When a pool cleaner meets a wall at a slant, something must roll along the wall and turn it away. This part does that, on the cleaner's tube.

- The tube leans 45°. Stations run up its axis from a datum 20 mm above the floor, on the axis of the cleaner's floor disc.
- Bearing: a fixed sleeve, 48.4 mm across at 152 and 47.8 mm at 182.5. A 52 mm step ends at 151.7, and a nut flange 51 mm across starts at 182.5. It must turn freely between them, and keep down a float collar with a 52.6 mm hole that ends at 151.4.
- At 45° to the wall it must touch before the disc (radius 195 mm) and before the hose end (200 mm from the disc's axis).
- Radius at most 145 mm, for the carton.
- An owner may grab its edge: 50 N along the tube.
- It sticks out in the parcel, which may drop 0.8 m.
- Sand, sun, chlorine.
- Quantity: 30,000 a year.

A wheel with an open middle rolls along the wall and lets water through. It sticks out in the parcel, so it is injection moulded in polypropylene, which bends before it cracks. Plain polypropylene turns brittle in the sun, so the grade must be UV-stabilised.

The rim is 252 mm across and lies at stations 194 to 211.5, well above the hub. There its upper edge reaches about 214 mm from the disc's axis at 45°, ahead of disc and hose end. It is 17.5 mm deep with a rounded upper edge.

The hub, 56 mm across at its foot to keep the collar down, runs from 152 to 182 with 0.3 mm a side on the sleeve, enough for sand to wash out, and 0.8 mm in all along it.

Three spokes rise in a shallow curve from hub to rim. Each is a channel, open toward the floor, with 2.2 mm walls, so the core draws straight out. They are about 21 mm deep at the hub. If one spoke took all 50 N over 97 mm, its two side walls alone would see about 15 MPa.

The part in CadQuery (millimetres):

```python
"""Deflector."""

import math
import cadquery as cq

PLAY = 0.3  # a side, so that sand washes out
DRAFT = 0.6
SLOPE = math.tan(math.radians(DRAFT))
LEAD = 0.5  # by which the hub ends short of the nut
S_NECK = 103
S_HUB = 152
S_NUT = 182.5
JOURNAL_D = 47.8
DEFLECTOR_D, S_RIM, RIM_H, RIM_T, RIM_ROUND = 252, 194, 17.5, 3.8, 1.5
HUB_D, HUB_TOP_D = 56, 53
SPOKES, SPOKE_SAG, SPOKE_TOP_SAG = 3, 7, 6
SPOKE_W, SPOKE_TIP_W, SPOKE_TOP_W, SPOKE_TIP_TOP_W, SPOKE_WALL = 17, 10, 8, 6.5, 2.2  # a channel, open toward the floor


def turned(*points):
    """A half section (radius, height), revolved."""
    return cq.Workplane("XZ").polyline(points).close().revolve(360, (0, 0, 0), (0, 1, 0))


def journal_r(s):
    return JOURNAL_D / 2 + (S_NUT - s) * SLOPE


S_HUB_TOP = S_NUT - LEAD
SPOKE_ROOT, SPOKE_TIP = (HUB_TOP_D / 2 - 1, S_HUB + 1.5), (DEFLECTOR_D / 2 - RIM_T / 2, S_RIM + 1)
SPOKE_TOP_ROOT, SPOKE_TOP_TIP = (SPOKE_ROOT[0], S_HUB_TOP - 7), (SPOKE_TIP[0], S_RIM + RIM_H - 3)


def height(root, tip, sag, r):
    """The height at radius r of an arc that sags between root and tip."""
    dx, dz = tip[0] - root[0], tip[1] - root[1]
    chord = math.hypot(dx, dz)
    radius = (chord ** 2 / 4 + sag ** 2) / (2 * sag)
    x = (root[0] + tip[0]) / 2 - dz / chord * (radius - sag)
    z = (root[1] + tip[1]) / 2 + dx / chord * (radius - sag)
    return z - math.sqrt(radius ** 2 - (r - x) ** 2)


def spoke_form(wall=0.0):
    """A spoke, from inside the hub to inside the rim; with a wall, the hollow under it."""
    start, end = SPOKE_ROOT[0] - 1.5, SPOKE_TIP[0]
    outlines = []
    for f in (k / 8 for k in range(9)):
        r = start + (end - start) * f
        foot = (SPOKE_W + (SPOKE_TIP_W - SPOKE_W) * f) / 2 - wall
        crown = (SPOKE_TOP_W + (SPOKE_TIP_TOP_W - SPOKE_TOP_W) * f) / 2 - wall
        bottom = height(SPOKE_ROOT, SPOKE_TIP, SPOKE_SAG, r) - 1 - bool(wall)
        top = height(SPOKE_TOP_ROOT, SPOKE_TOP_TIP, SPOKE_TOP_SAG, r) - 1.2 * wall
        outline = (
            cq.Sketch()
            .polygon([(-foot, bottom), (foot, bottom), (crown, top), (-crown, top), (-foot, bottom)])
            .vertices(">Y")
            .fillet(0.75 * crown)
            .reset()
        )
        outlines.append(outline.moved(cq.Location((0, 0, r))))
    return cq.Workplane("YZ").placeSketch(*outlines).loft()


def dish():
    """What lies under the spokes."""
    return (
        cq.Workplane("XZ")
        .moveTo(*SPOKE_ROOT)
        .sagittaArc(SPOKE_TIP, -SPOKE_SAG)
        .lineTo(SPOKE_TIP[0], S_RIM - 1)
        .lineTo(DEFLECTOR_D, S_RIM - 1)
        .lineTo(DEFLECTOR_D, S_NECK)
        .lineTo(0, S_NECK)
        .lineTo(0, SPOKE_ROOT[1])
        .close()
        .revolve(360, (0, 0, 0), (0, 1, 0))
    )


rim, bore, crown = DEFLECTOR_D / 2, journal_r(S_HUB) + PLAY, S_RIM + RIM_H
hollow = spoke_form(SPOKE_WALL).intersect(
    turned((HUB_D / 2, S_HUB - 1), (rim - RIM_T, S_HUB - 1), (rim - RIM_T - 1, crown), (HUB_D / 2 + 1, crown))
)
spoke = spoke_form().cut(hollow).cut(dish())

hub = turned((0, S_HUB), (HUB_D / 2, S_HUB), (HUB_TOP_D / 2, S_HUB_TOP), (0, S_HUB_TOP)).edges(">Z").fillet(1)
wall_h = RIM_H - RIM_ROUND
ring = (
    cq.Workplane("XZ")
    .moveTo(rim - RIM_T + 0.4, crown - RIM_ROUND)
    .lineTo(rim - RIM_T, S_RIM)
    .lineTo(rim, S_RIM)
    .lineTo(rim - 0.4, crown - RIM_ROUND)
    .spline(
        [(rim - RIM_T / 2, crown), (rim - RIM_T + 0.4, crown - RIM_ROUND)],
        tangents=[(-0.4, wall_h), (-0.4, -wall_h)],
        includeCurrent=True,
    )
    .close()
    .revolve(360, (0, 0, 0), (0, 1, 0))
)
deflector = hub.union(ring)
for i in range(SPOKES):
    deflector = deflector.union(spoke.rotate((0, 0, 0), (0, 0, 1), i * 360 / SPOKES))
deflector = deflector.cut(
    turned((0, S_HUB), (bore + PLAY, S_HUB), (bore, S_HUB + PLAY), (journal_r(S_HUB_TOP) + PLAY, S_HUB_TOP), (0, S_HUB_TOP))
)

result = deflector
```
